- Link between shoulder and elbow of a welding robot. Origin on the shoulder axis; x forward, y left, z to the elbow axis at 1,135 mm.
- Shoulder reducer output: Ø290, end face at y = −90, sixteen M16 on Ø236, one Ø12 dowel 118 mm in front of the axis; 17.4 kNm peak.
- Elbow reducer output: Ø200, end face at y = −210, twelve M20 on Ø132, one Ø12 dowel 85 mm in front of the axis; 12.3 kNm peak. Both reducers lie on the +y side.
- A balancer pin, Ø46 and pressed in, at x = −230, z = −50. It is pulled with up to 32 kN at y = −110; the rod's eye fills y = −91 to −129.
- Stop lugs 56 mm wide, at x = −210, z = −117 and at x = 86, z = 959.
- Motor cables pass inside. Two conduit clamps sit outside at z = 470 and 950, each on two M8, 32 mm apart.
- Wet, dusty shop; 400 a year.

The two reducer faces lie 120 mm apart in y, so the arm leans outward as it rises. With cables inside and torque at both ends, a closed hollow section is the natural shape. I cast it in ductile iron in sand, round one long core that prints through both hubs.

Walls are 14 mm. Near the elbow the section is about 232 × 132 mm. As a plain box it has a modulus of 550 cm³, so 12.3 kNm gives 22 MPa. Rounded corners and openings raise that, but stiffness governs.

Each hub has a 26 mm floor that the screws clamp to the reducer. The cups outside, Ø280 and Ø166, admit the screwdriver and let the cables in and out. A radial slot takes each reducer's dowel, so the dowel sets the angle without fighting the centring seat.

The balancer pin sits in a 40 mm thick ear, from y = −46 to −86, which leaves 5 mm to the rod's eye.

The model, in build123d:

```python
"""Lower arm."""

import functools
import math
from collections import namedtuple
from dataclasses import dataclass
from build123d import *

SHOULDER_OUT, SHOULDER_HIGH = 320, 780
LOWER_ARM = 1135
UP = (0, 0, 1)
FRONT = (1, 0, 0)
REAR = (-1, 0, 0)
LEFT = (0, 1, 0)
RIGHT = (0, -1, 0)
STOCK = 3
DRAFT = 1.5
LEAD_IN = 0.5
PITCH = {3: 0.5, 4: 0.7, 5: 0.8, 6: 1, 8: 1.25, 10: 1.5, 12: 1.75, 16: 2, 20: 2.5, 24: 3}
TAP_DRILL = {3: 2.5, 4: 3.3, 5: 4.2, 6: 5, 8: 6.8, 10: 8.5, 12: 10.2, 16: 14, 20: 17.5, 24: 21}
CLEAR = {3: 3.4, 4: 4.5, 5: 5.5, 6: 6.6, 8: 9, 10: 11, 12: 13.5, 16: 17.5, 20: 22}
MIDDLE = [(0, 0)]


def polar(r, angle, centre=(0, 0)):
    return (centre[0] + r * math.cos(math.radians(angle)), centre[1] + r * math.sin(math.radians(angle)))


def ring(circle, count, start=0):
    return [polar(circle / 2, start + 360 * k / count) for k in range(count)]


def grid(wide, high, centre=(0, 0)):
    return [(centre[0] + i * wide / 2, centre[1] + j * high / 2) for i, j in ((-1, -1), (1, -1), (1, 1), (-1, 1))]


def facing(way, x=0, y=0, z=0, along=None):
    """A work plane through a point. Its x is the piece's x, or the piece's y on a face that looks along x."""
    return Plane((x, y, z), along or (LEFT if way in (FRONT, REAR) else FRONT), way)


def shifted(plane, x=0, y=0, z=0):
    return Plane(plane.location * Pos(x, y, z))


class Hull:
    """An outline like a belt laid anticlockwise round circles (x, y, r); a negative r is a hollow."""

    def __init__(self, *points):
        self.points = points

    def circles(self, inset):
        return [(x, y, r - inset) for x, y, r in self.points]

    def arcs(self, inset=0):
        """Start, middle, end, radius and sweep of each arc; straight lines join them."""
        circles, arcs = self.circles(inset), []
        normals = [math.degrees(math.atan2(b[1] - a[1], b[0] - a[0]) - math.acos((a[2] - b[2]) / math.dist(a[:2], b[:2])))
                   for a, b in zip(circles, circles[1:] + circles[:1])]
        for k, (x, y, r) in enumerate(circles):
            sweep = (normals[k] - normals[k - 1]) % 360 - 360 * (r < 0)
            arcs.append((*(polar(r, normals[k - 1] + sweep * f, (x, y)) for f in (0, 0.5, 1)), r, sweep))
        return arcs

    def face(self, inset=0):
        arcs, edges = self.arcs(inset), []
        for (start, middle, end, r, _), following in zip(arcs, arcs[1:] + arcs[:1]):
            edges += [Edge.make_three_point_arc(start, middle, end)] if r else []
            edges.append(Edge.make_line(end, following[0]))
        return Face(Wire(edges))

    def grown(self, by):
        return Hull(*self.circles(-by))

    def flipped(self):
        """As seen from the other side."""
        return type(self)(*[(x, -y, r) for x, y, r in self.points[::-1]])

    def spots(self, inset, count):
        """Evenly spaced places along the rim, from the middle of the first arc."""
        rim = self.face(inset).outer_wire()
        first = rim.param_at_point(self.arcs(inset)[0][1])
        return [(round(p.X, 1), round(p.Y, 1)) for p in (rim.position_at((first + k / count) % 1) for k in range(count))]


class Rounded(Hull):
    """An outline through corners (x, y, r), anticlockwise, each rounded by its r."""

    def circles(self, inset):
        corners, circles = [Vector(p[:2]) for p in self.points], []
        for k, (_, _, r) in enumerate(self.points):
            a, b = (corners[k] - corners[k - 1]).normalized(), (corners[(k + 1) % len(corners)] - corners[k]).normalized()
            r = r and (max(r - inset, 1) if a.cross(b).Z > 0 else min(-r - inset, -1))
            centre = corners[k] + Vector(-a.Y - b.Y, a.X + b.X) * ((inset + r) / (1 + a.dot(b)))
            circles.append((centre.X, centre.Y, r))
        return circles


def oblong(x0, x1, y0, y1, r):
    return Rounded((x0, y0, r), (x1, y0, r), (x1, y1, r), (x0, y1, r))


def half_section(points, on=Plane.XY):
    """Corners (radius, height, rounding), anticlockwise, to revolve about the normal of a plane."""
    return on.location * (Plane.XZ * Rounded(*[(*p, 0)[:3] for p in points]).face())


def spun(points, on=Plane.XY):
    return Solid.revolve(half_section(points, on), 360, Axis(on.origin, on.z_dir))


def disc(on, d, low, high):
    return Solid.make_cylinder(d / 2, high - low, on.offset(low))


def boss(on, d, deep, draft=2 * DRAFT):
    """A drafted round pad: its top lies on the plane."""
    return Solid.make_cone(d / 2 + deep * math.tan(math.radians(draft)), d / 2, deep, on.offset(-deep))


def slab(on, outline, high, low=0, edge=0, draft=DRAFT, inset=0):
    """An outline drawn up (and down) from its plane with draft, its far edges rounded."""
    levels = sorted({low, 0, high})
    solid = Solid.make_loft([(Pos(0, 0, z) * outline.face(inset + abs(z) * math.tan(math.radians(draft)))).outer_wire() for z in levels], ruled=True)
    if edge:
        rims = solid.edges().group_by(Axis.Z)
        solid = solid.fillet(edge, [*(rims[-1] if high else []), *(rims[0] if low else [])])
    return on.location * solid


def eased(rows, count):
    """Rows at even steps, on curves that pass through the given rows without overshooting."""
    rates = [[(v - u) / (b[0] - a[0]) for u, v in zip(a, b)] for a, b in zip(rows, rows[1:])]
    slopes = [rates[0], *([2 * p * q / (p + q) if p * q > 0 else 0 for p, q in zip(a, b)] for a, b in zip(rates, rates[1:])), rates[-1]]
    for i in range(count):
        s = rows[0][0] + (rows[-1][0] - rows[0][0]) * i / (count - 1)
        k = max(k for k in range(len(rates)) if rows[k][0] <= s)
        h = rows[k + 1][0] - rows[k][0]
        t = (s - rows[k][0]) / h
        yield [(1 + 2 * t) * (1 - t) ** 2 * a + t * (1 - t) ** 2 * h * p + t * t * (3 - 2 * t) * b + t * t * (t - 1) * h * q
               for a, b, p, q in zip(rows[k], rows[k + 1], slopes[k], slopes[k + 1])]


@dataclass
class Bore:
    """A round seat about a plane's origin, or with no depth a round face. cored: what is open before; above: where the cut starts."""

    on: Plane
    d: float
    depth: float = 0
    cored: float = 0
    above: float = 0
    fit: bool = False

    def cutters(self):
        r = self.d / 2
        mouth = [(r, -LEAD_IN), (r + 2 * LEAD_IN, LEAD_IN), (0, LEAD_IN)] if self.fit and not self.above else [(r, self.above), (0, self.above)]
        return [spun([(0, -self.depth), (r, -self.depth), *mouth], self.on)]


@dataclass
class Pocket:
    """An outline sunk into a plane, or with no depth a flat face. band: only so much of its rim has metal."""

    on: Plane
    outline: Hull
    depth: float = 0
    above: float = 0
    band: float = 0

    def cutters(self):
        return [Solid.extrude(self.on.offset(-self.depth) * self.outline.face(), self.on.z_dir * (self.depth + self.above))]


@dataclass
class Holes:
    """Holes at spots of a plane: "drill", "ream", "flat" (a spot face or counterbore) or "tap" (d is the thread's)."""

    on: Plane
    spots: list
    d: float
    depth: float
    kind: str = "drill"
    above: float = 0
    pitch: float = 0
    angle: float = 140

    @property
    def drill(self):
        return self.d - 0.2 if self.kind == "ream" else self.d if self.kind != "tap" else self.d - self.pitch if self.pitch else TAP_DRILL[self.d]

    @property
    def drilled(self):
        return self.depth + (3 * (self.pitch or PITCH[self.d]) if self.kind == "tap" else 1 if self.kind == "ream" else 0)

    @property
    def point(self):
        return 0 if self.kind == "flat" else self.drill / 2 / math.tan(math.radians(self.angle / 2))

    def cutters(self):
        r, core = self.d / 2, self.drill / 2
        step = [(core, -self.drilled), (core, -self.depth) if self.kind == "tap" else (r, -self.drilled)] if core < r else []
        hole = spun([(0, -self.drilled - self.point), *step, *[(r, -self.depth)] * (self.kind != "ream"), (r, self.above), (0, self.above)])
        return [place * hole for place in self.places()]

    def places(self, z=0):
        return [self.on.location * Pos(x, y, z) for x, y in self.spots]


def tapped(on, spots, size, depth, above=0, pitch=0):
    return Holes(on, spots, size, depth, "tap", above, pitch)


def passing(on, spots, size, depth, above=0):
    return Holes(on, spots, CLEAR[size], depth + 1, above=above)


def spot_faces(holes, d, above):
    return Holes(holes.on, holes.spots, d, 0, "flat", above)


def faced(on, d, cored=0):
    return Bore(on, d, cored=cored, above=STOCK + 1)


def seat(on, d, depth, cored=None, above=0):
    return Bore(on, d, depth, d - 2 * STOCK if cored is None else cored, above, fit=True)


SLOT_PLAY = 1


def dowel_slot(on, spot, d, depth=0):
    """Beside a spigot a dowel only sets the turn: its seat is long toward the centre."""
    return Pocket(shifted(on, *spot), Hull((-SLOT_PLAY, 0, d / 2), (SLOT_PLAY, 0, d / 2)), depth or d + 1)


def gauge_seat(way, x=0, y=0, z=0):
    """Each axis has one on either side; a gauge with two pins enters both only at the axis's zero"""
    return Holes(facing(way, x, y, z), MIDDLE, 8, 8, "ream", above=2)


def cutters(features):
    return [solid for feature in features for solid in feature.cutters()]


Bearing = namedtuple("Bearing", "bore outer wide")
EYE_BEARING = Bearing(45, 85, 28)
CLIP_BAND = 2
CLIP_TAB = 12


@dataclass
class Clip:
    """A rubber-lined P-clip on a plane, for a bundle along that plane's x."""

    on: Plane
    d: float

    @property
    def hole(self):
        return tapped(self.on, [(0, self.d / 2 + CLIP_TAB)], 6, 11, above=1)

    @property
    def eye(self):
        return self.on.location * Pos(0, 0, self.d / 2 + CLIP_BAND)


Reducer = namedtuple("Reducer", "flange thick bolts screw spigot deep output high out_bolts out_screw dowel ratio peak grams")  # peak: Nm in starts and stops; grams: case, output, bearing, input
REDUCER_2 = Reducer(410, 25, ring(384, 32), 12, 340, 26, 290, 90, ring(236, 16, 11.25), 16, (118, 0), 241, 17500, (18000, 52000, 780, 300))
REDUCER_3 = Reducer(325, 25, ring(298, 20), 12, 260, 40, 200, 75, ring(132, 12, 15), 20, (85, 0), 221, 12250, (14500, 20000, 550, 290))
REDUCER_DOWEL = 12
STRIKER_HALF = 28
STRIKER_GAP = 6
DAMPER_HALF = 26
STRIKER = oblong(-DAMPER_HALF, DAMPER_HALF, -STRIKER_HALF, STRIKER_HALF, 6)
PIVOT_X = -430
PIVOT_Z = 618
CRANK = 235
CRANK_ANGLE = math.degrees(math.atan2(PIVOT_Z - SHOULDER_HIGH, PIVOT_X - SHOULDER_OUT))  # the rod is shortest with the arm upright
STRIKER_RADIUS, STRIKER_ANGLE = 240, CRANK_ANGLE + 17  # the lug stands clear of the crank pin
ARM_ROWS = [  # z, rear, front, crease of the outer face, outer side, inner side
    (0, -164, 166, 120, -202, -48), (150, -156, 178, 122, -216, -44), (300, -136, 178, 104, -232, -47), (470, -116, 166, 90, -252, -76),
    (620, -106, 156, 76, -272, -116), (740, -102, 150, 60, -288, -141), (960, -102, 130, 42, -308, -176), (1135, -112, 113, 60, -302, -179)]
ARM_WALL, ARM_HOLLOW = 14, (100, 1090)
LOWER_HUB, UPPER_HUB = facing(LEFT, y=-40), facing(LEFT, y=-174, z=LOWER_ARM)
ELBOW_Y = -135  # the face that carries reducer 3
LOWER_SEAT, UPPER_SEAT = -REDUCER_2.high, ELBOW_Y - REDUCER_3.high
HUB_FLOOR, LOWER_CUP, UPPER_CUP = 26, 280, 166
LOWER_FLOOR, UPPER_FLOOR = facing(RIGHT, y=LOWER_SEAT - HUB_FLOOR), facing(RIGHT, y=UPPER_SEAT - HUB_FLOOR, z=LOWER_ARM)
LOWER_BARREL = [(0, -172), (158, -172, 12), (174, -105, 120), (174, STOCK), (0, STOCK)]
UPPER_BARREL = [(0, -134), (102, -134, 14), (122, -75, 80), (122, STOCK), (0, STOCK)]
LOWER_HOLES, UPPER_HOLES = (passing(floor, r.out_bolts, r.out_screw, HUB_FLOOR) for floor, r in ((LOWER_FLOOR, REDUCER_2), (UPPER_FLOOR, REDUCER_3)))
CRANK_AT = polar(CRANK, CRANK_ANGLE)
EAR, EAR_THICK = Hull((*CRANK_AT, 44), (*polar(STRIKER_RADIUS - 4, STRIKER_ANGLE + 2), 44), (-95, -40, 95)), 40
EAR_BACK = facing(LEFT, CRANK_AT[0], -46, CRANK_AT[1])
EAR_FACE = facing(RIGHT, CRANK_AT[0], EAR_BACK.origin.Y - EAR_THICK, CRANK_AT[1])
CLAMP_BOLTS, CLAMP_PAD = [(-16, 0), (16, 0)], oblong(-34, 34, -24, 24, 12)
ARM_CLAMPS = [facing(RIGHT, 0, -264, 470), facing(RIGHT, 15, -318, 950)]
ELBOW_STOP_RADIUS, ELBOW_STOP_ANGLE = 196, -64
STRIKERS = [Plane(facing(LEFT, y=y - STRIKER_GAP, z=z).location * Rot(0, 0, -angle) * Pos(radius, 0))
            for y, z, radius, angle in ((0, 0, STRIKER_RADIUS, STRIKER_ANGLE), (ELBOW_Y, LOWER_ARM, ELBOW_STOP_RADIUS, ELBOW_STOP_ANGLE))]
ARM_CLIPS = {"lower cup": Clip(facing(RIGHT, 0, -160, 56, UP), 25), "upper cup": Clip(facing(RIGHT, 0, UPPER_FLOOR.origin.Y - 22, LOWER_ARM - 22, UP), 25)}
ARM_PAD = tapped(facing(RIGHT, 26, -236, 285), [(0, -13), (0, 13)], 8, 12, above=1)  # for the user's equipment
ARM_SPARE = tapped(facing(RIGHT, -56, -224, 296), [(0, -24), (0, 24)], 6, 14, above=10)
ARM_TOOLING = [Holes(facing(LEFT, y=LOWER_SEAT - 19), grid(120, 40), 9, 31), Holes(facing(LEFT, y=UPPER_SEAT - 19, z=LOWER_ARM), [(0, -12)], 9, 31)]
ARM_CUTS = [
    faced(LOWER_HUB, 356, 280), seat(LOWER_HUB, REDUCER_2.output, LOWER_HUB.origin.Y - LOWER_SEAT), faced(facing(LEFT, y=LOWER_SEAT), REDUCER_2.output - 8, 170),
    faced(UPPER_HUB, 252, 190), seat(UPPER_HUB, REDUCER_3.output, UPPER_HUB.origin.Y - UPPER_SEAT), faced(facing(LEFT, y=UPPER_SEAT, z=LOWER_ARM), REDUCER_3.output - 8, 70),
    faced(EAR_BACK, 76), seat(EAR_BACK, EYE_BEARING.bore + 1, EAR_THICK + STOCK + 1, 0),
    dowel_slot(facing(LEFT, y=LOWER_SEAT), REDUCER_2.dowel, REDUCER_DOWEL), dowel_slot(facing(LEFT, y=UPPER_SEAT, z=LOWER_ARM), REDUCER_3.dowel, REDUCER_DOWEL),
    faced(EAR_FACE, 76), spot_faces(LOWER_HOLES, 28, STOCK + 1), LOWER_HOLES, spot_faces(UPPER_HOLES, 32, STOCK + 4), UPPER_HOLES,
    *(cut for on in ARM_CLAMPS for cut in (Pocket(on, CLAMP_PAD.grown(3), above=STOCK + 1), tapped(on, CLAMP_BOLTS, 8, 16))),
    *(clip.hole for clip in ARM_CLIPS.values()), ARM_PAD, ARM_SPARE, *ARM_TOOLING,
]
ARM_JIG = [gauge_seat(FRONT, 174, -64), gauge_seat(REAR, -122, -194, LOWER_ARM)]


def arm_section(z, rear, front, crease, outer, inner, wall=0):
    """Flat outside, a broad bevel to the front, and draft both ways from x = 0."""
    lean, deep = math.tan(math.radians(DRAFT)), inner - outer
    corners = Rounded((0, outer, 0), (crease, outer + crease * lean, 22), (front, outer + 0.5 * deep, 60), (front - 4, inner - front * lean, 26),
                      (0, inner, 0), (rear + 4, inner + rear * lean, 26), (rear, outer + 0.4 * deep, 50), (rear + 40, outer - (rear + 40) * lean, 22))
    return Pos(0, 0, z) * corners.face(wall)


@functools.cache
def lower_arm_skin():
    with BuildPart() as skin:
        loft([arm_section(*row) for row in eased(ARM_ROWS, 13)])
        add([spun(LOWER_BARREL, LOWER_HUB), spun(UPPER_BARREL, UPPER_HUB)])
        add(slab(Plane.XZ.offset(EAR_THICK / 2 - EAR_BACK.origin.Y), EAR, EAR_THICK / 2 - 2, 2 - EAR_THICK / 2, edge=6))
        add([boss(on.offset(STOCK), 68, 8) for on in (EAR_BACK, EAR_FACE)])
        add([slab(on, STRIKER, 0, -56, draft=-DRAFT) for on in STRIKERS])
        add([slab(ARM_PAD.on, oblong(-16, 16, -29, 29, 12), 0, -16, draft=-12), *(slab(on.offset(STOCK), CLAMP_PAD, 0, -22, draft=-8) for on in ARM_CLAMPS)])
    return skin.part


@functools.cache
def lower_arm_room():
    with BuildPart() as room:
        loft([arm_section(*row, ARM_WALL) for row in eased(ARM_ROWS, 13)])
        split(bisect_by=Plane.XY.offset(ARM_HOLLOW[0]))
        split(bisect_by=Plane.XY.offset(ARM_HOLLOW[1]), keep=Keep.BOTTOM)
        add([disc(LOWER_FLOOR, 336, -100, 2), disc(UPPER_FLOOR, 236, -100, 2), disc(STRIKERS[1], 84, -60, 0)], mode=Mode.SUBTRACT)
        for floor, cup, island in ((LOWER_FLOOR, LOWER_CUP, 84), (UPPER_FLOOR, UPPER_CUP, 42)):
            add(spun([(0, 22), (island, 22, 3), (island + 4, STOCK, 3), (cup / 2, STOCK, 4), (cup / 2 + 3, 130), (0, 130)], floor))
        add(slab(ARM_CLIPS["lower cup"].on, oblong(-12, 12, -14, 36, 8), 0, -30, draft=-5), mode=Mode.SUBTRACT)
        for hub, reducer, sunk, relief in ((LOWER_HUB, REDUCER_2, LOWER_SEAT, 88), (UPPER_HUB, REDUCER_3, UPPER_SEAT, 38)):
            low, r = sunk - hub.origin.Y + STOCK, reducer.output / 2 - STOCK
            add(spun([(0, low - 22), (relief - 14, low - 22, 6), (relief, low), (r, low), (r, 20), (0, 20)], hub))
    return room.part


with BuildPart() as arm:
    add(lower_arm_skin())
    add(lower_arm_room(), mode=Mode.SUBTRACT)
    add(cutters([*ARM_CUTS, *ARM_JIG]), mode=Mode.SUBTRACT)

result = arm.part
```
